Farm chemicals are poured from cans into a drone's 10 litre tank, and this piece gives the tank's opening a thread for its cap. Heights are from the flat outside of the tank, a 3 mm polyethylene wall with an 88 mm hole: the cap's female thread, 100 mm across with 3 mm pitch, covers 2 to 14 mm when shut, and its foam seal, a ring from 82 to 97 mm, comes down on a face at 18 mm. The joint to the tank must stay tight for life against chemicals, 0.05 bar and a hand-tightened cap, and only 500 a year are made.

The joint to the tank decides the material. Polyethylene hardly takes glue, but it welds to itself, so I make the neck of HDPE and spin-weld it in. A spigot of 88 mm enters the hole through the full 3 mm of wall, and a shoulder out to 95.6 mm lands on the tank outside.

A threaded moulding would need its own mould, which 500 a year don't repay, so the neck is turned from hollow bar with its thread cut in the same work.

The bore is 84 mm. That is wide for pouring from a can and still leaves 2 mm of spigot to weld. The thread starts 4 mm up, above a plain relief where the tool can run in, and goes to the top at 18 mm. A 2 mm chamfer there starts the cap and leaves a flat ring from 84 to 96 mm for the seal to press on.

The model, in CadQuery:

```python
"""Filler neck."""

import cadquery as cq

TANK_WALL = 3
NECK_D = 100
NECK_H = 18
NECK_HOLE = 88
NECK_BORE = 84


def half_section(points):
    """The profile that is revolved for a round piece, from (diameter, position along the axis)."""
    return cq.Workplane("XZ").polyline([(d / 2, s) for d, s in points]).close()


NECK_RELIEF, NECK_ROOT = 4, 95.6
NECK_OUTSIDE = [(NECK_D - 4, NECK_H), (NECK_D, NECK_H - 2), (NECK_D, NECK_RELIEF), (NECK_ROOT, NECK_RELIEF), (NECK_ROOT, 0), (NECK_HOLE, 0), (NECK_HOLE, -TANK_WALL)]

section = half_section([(NECK_BORE, NECK_H), *NECK_OUTSIDE, (NECK_BORE, -TANK_WALL)])
neck = section.revolve(360, (0, 0, 0), (0, 1, 0))

result = neck
```
